Background: a small laser scanner rides above the camera of a sewer robot. This part joins the scanner's housing to the post that carries it. Heights are from the post's top face, fore-and-aft sizes from the post's middle.
- Post: top face 56 mm wide and 9 mm thick.
- Scanner housing: flat foot, 68 mm wide, from 20.5 mm behind to 23.5 mm ahead. It must sit 8 mm up, so that the beam clears the sensors in front.
- The foot has M4 threads 14 mm each side of centre, 10.5 mm behind. It also has 5 mm high pockets outside 19 mm from centre, from 6.5 mm behind to 6.5 mm ahead.
- Load: 120 N fore and aft, 50 mm above the shelf, if the scanner hits something.
- The scanner must come off without disturbing its own seals.
- Wet sewer air and splashes.
- Twenty a year.

The beam's height sets the thickness: 8 mm of solid plate puts the scanner where it has to be, with no spacers. That is ample for strength. A 120 N knock at 50 mm gives 6 N m, and on a 60 x 8 mm section, less two screw holes, that is only about 11 MPa.

The screws work harder. Two M4 screws go down into the middle of the post, 23.5 mm each side of centre. The knock is 58 mm above the post, and with 4.5 mm from the screws to the post's edge it puts about 770 N on each. Their heads stand in the pockets of the scanner's foot.

Two more M4 screws come up from below into the housing, so the scanner is held without opening it. The plate is 60 x 27 mm, enough to span both rows of holes, which lie 10.5 mm apart. It is milled from 6061-T6 plate with four plain through holes and left bare; how long it lasts in wet sewer air is to be tested.

The model, in CadQuery:

```python
"""Scanner shelf.

x runs to the left, y up and z forward; the post's top face lies at y = 61, and its middle at x = 0, z = 41.5.
"""

import cadquery as cq

CLEAR = {2: 2.4, 2.5: 2.9, 3: 3.4, 4: 4.5, 5: 5.5}
sleeve_back = 46
post_t = 9
post_top = 61
shelf_half, shelf_z, shelf_t, shelf_screw_x = 30, (23, 50), 8, 23.5
scanner_bolts_at = [(-14, 31), (14, 31)]
SIDES = (1, -1)  # left, right

underside = cq.Workplane("XZ", origin=(0, post_top, 0))

shelf = (
    underside
    .moveTo(0, sum(shelf_z) / 2)
    .rect(2 * shelf_half, shelf_z[1] - shelf_z[0])
    .extrude(-shelf_t)
    .edges("|Y")
    .fillet(1)
)
shelf = (
    shelf.copyWorkplane(underside)
    .pushPoints([(s * shelf_screw_x, sleeve_back - post_t / 2) for s in SIDES] + scanner_bolts_at)
    .hole(CLEAR[4], shelf_t)
)

result = shelf
```
